- Joins a robot's column to its foot and houses the lift belt's lower pulley.
- Datum: column's centre x = y = 0, foot's top z = 0.
- Column: 40 × 40, stands at z = 47; threads M5 at (±6, -6), M4 at (±16, 16).
- Foot: M4 screws from below at (±16, -6); long M4 bolts pass up to the column at (±16, 16).
- Shaft: Ø10 along x, at y = -4, z = 23. Pulley Ø35 × 23; belt 20 wide rises with outer faces 17 either side of the axis. Bearings 10 × 19 × 5, at x = ±14 to ±19.
- Side neighbours meet x = ±20: Ø18.7 spigots, M4 screws at (14, 14), (14, -14), (-14, 14) from the axis.
- Two bumpers on top, pegs Ø3.3 × 4, at (±15.5, -23.5).
- Loads: 660 N on the shaft, 40 N m from the arm.
- Splashes; 40 a year.

The column's load and the pulley's bearings meet here, so the block is solid 6061, 40 × 48 × 47, milled from five sides and anodised against splashes.

Both bearing seats are bored in one set-up, so the shaft runs true. Between them a pocket 25 × 41 takes the pulley and opens downward for assembly. The side walls are 7.5 thick: enough for a 5 mm bearing, the neighbour's spigot and the M4 threads. At 330 N a bearing presses its seat with only 330 / (19 × 5) = 3.5 MPa.

The roof is 4 mm thick. Two M5 screws go up through it into the column, and their low heads stay clear of the pulley's flanges. Two slots, 6.5 wide, let the belt out.

The front reaches y = -27 to carry the bumpers. Its sloping chin leaves the pocket open low at the front. Five shallow flutes finish the front face.

The model, in CadQuery:

```python
"""Drive block. X and y are the brief's; the foot's top, z = 0 in the brief, lies at z = 53 here."""

import cadquery as cq

PITCH = {2.5: 0.45, 3: 0.5, 4: 0.7, 5: 0.8, 6: 1, 8: 1.25}
CLEAR = {2.5: 2.9, 3: 3.4, 4: 4.5, 5: 5.5, 6: 6.6}
LEAD_IN = 0.4  # chamfer at the mouth of a seat and the end of a shaft
PRESS = 0.02  # comes off a seat that grips a bought pin or rod; half of it for a thin bearing ring
IDLER_L = 25
FOOT_Z = (45, 53)
COLUMN, COLUMN_Z = 40, (100, 590)
RETURN_W = 23
CORE_PORTS, CORNER_PORTS = [(-6, -6), (6, -6)], [(-16, 16), (16, 16)]
END_BLOCK_Y, BLOCK_CHIN = (-27, 21), (8, 16)
BLOCK_ROOF = 4  # the core screws' heads under it stay clear of the pulley: their deep middle lies between its flanges
BLOCK_FLUTES, BLOCK_FLUTE = (5, 5.5), (2.5, 1)  # on the blocks' fronts: count and pitch; width and depth
WHEEL_ROOM, WHEEL_ROOM_R, BELT_WAY, BELT_SLOT = 41, 5.2, 38, 6.5  # across a flanged pulley's pocket, and across both runs of the belt
LIFT_AXIS_Y = -4
LIFT_AXIS_Z = 76
BLOCK_FRONT_SCREWS = [(-16, -6), (16, -6)]
FACE_SCREWS = [(14, 14), (14, -14), (-14, 14)]  # in both sides of the drive block, from the pulley's axis
BUFFER_AT = [(-15.5, -23.5), (15.5, -23.5)]
BUFFER_PEG = (3, 4)
SHAFT_BEARING = (10, 19, 5)
SHAFT_SEAT = SHAFT_BEARING[1] - PRESS / 2


def both(size):
    return -size / 2, size / 2


def across(centre, size):
    return centre - size / 2, centre + size / 2


def pad(x, y, z, radius):
    return (
        cq.Workplane("XY")
        .box(x[1] - x[0], y[1] - y[0], z[1] - z[0], centered=False)
        .edges("|Z")
        .fillet(radius)
        .translate((x[0], y[0], z[0]))
    )


LIFT_AXIS = (LIFT_AXIS_Y, LIFT_AXIS_Z)


def block_flutes(z):
    count, pitch = BLOCK_FLUTES
    return (
        cq.Workplane("XY", origin=(0, END_BLOCK_Y[0], z[0]))
        .rarray(pitch, 1, count, 1)
        .rect(BLOCK_FLUTE[0], 2 * BLOCK_FLUTE[1])
        .extrude(z[1] - z[0])
    )


z, y, half = (FOOT_Z[1], COLUMN_Z[0]), END_BLOCK_Y, COLUMN / 2
side = cq.Workplane("YZ", origin=(half, *LIFT_AXIS))
top = cq.Workplane("XY", origin=(0, 0, z[1]))
bottom = cq.Workplane("XY", origin=(0, 0, z[0]))

body = (
    cq.Workplane("YZ")
    .polyline([(y[0] + BLOCK_CHIN[0], z[0]), (y[1], z[0]), (y[1], z[1]), (y[0], z[1]), (y[0], z[0] + BLOCK_CHIN[1])])
    .close()
    .extrude(half, both=True)
    .cut(block_flutes(z))
    .cut(pad(both(IDLER_L), across(LIFT_AXIS_Y, WHEEL_ROOM), (z[0], z[1] - BLOCK_ROOF), WHEEL_ROOM_R))
)
for run in across(LIFT_AXIS_Y, BELT_WAY - BELT_SLOT):
    body = body.cut(pad(both(RETURN_W), across(run, BELT_SLOT), (z[1] - BLOCK_ROOF - 0.5, z[1]), 2.2))

# bearing seats with their lead-ins, then the face screws
body = body.copyWorkplane(side).pushPoints([(0, 0)]).hole(SHAFT_SEAT)
body = body.faces("<X or >X").edges("%CIRCLE").chamfer(LEAD_IN)
body = body.copyWorkplane(side).pushPoints(FACE_SCREWS).hole(4)

body = body.copyWorkplane(top).pushPoints(CORE_PORTS).hole(CLEAR[5], BLOCK_ROOF)
body = body.copyWorkplane(top).pushPoints(CORNER_PORTS).hole(CLEAR[4])
body = body.copyWorkplane(top).pushPoints(BUFFER_AT).hole(BUFFER_PEG[0], BUFFER_PEG[1] + 0.5)

# blind threads, drilled three pitches deeper
body = body.copyWorkplane(bottom).pushPoints(BLOCK_FRONT_SCREWS).circle(4 / 2).cutBlind(8)
body = body.copyWorkplane(bottom).pushPoints(BLOCK_FRONT_SCREWS).circle((4 - PITCH[4]) / 2).cutBlind(8 + 3 * PITCH[4])

result = body
```
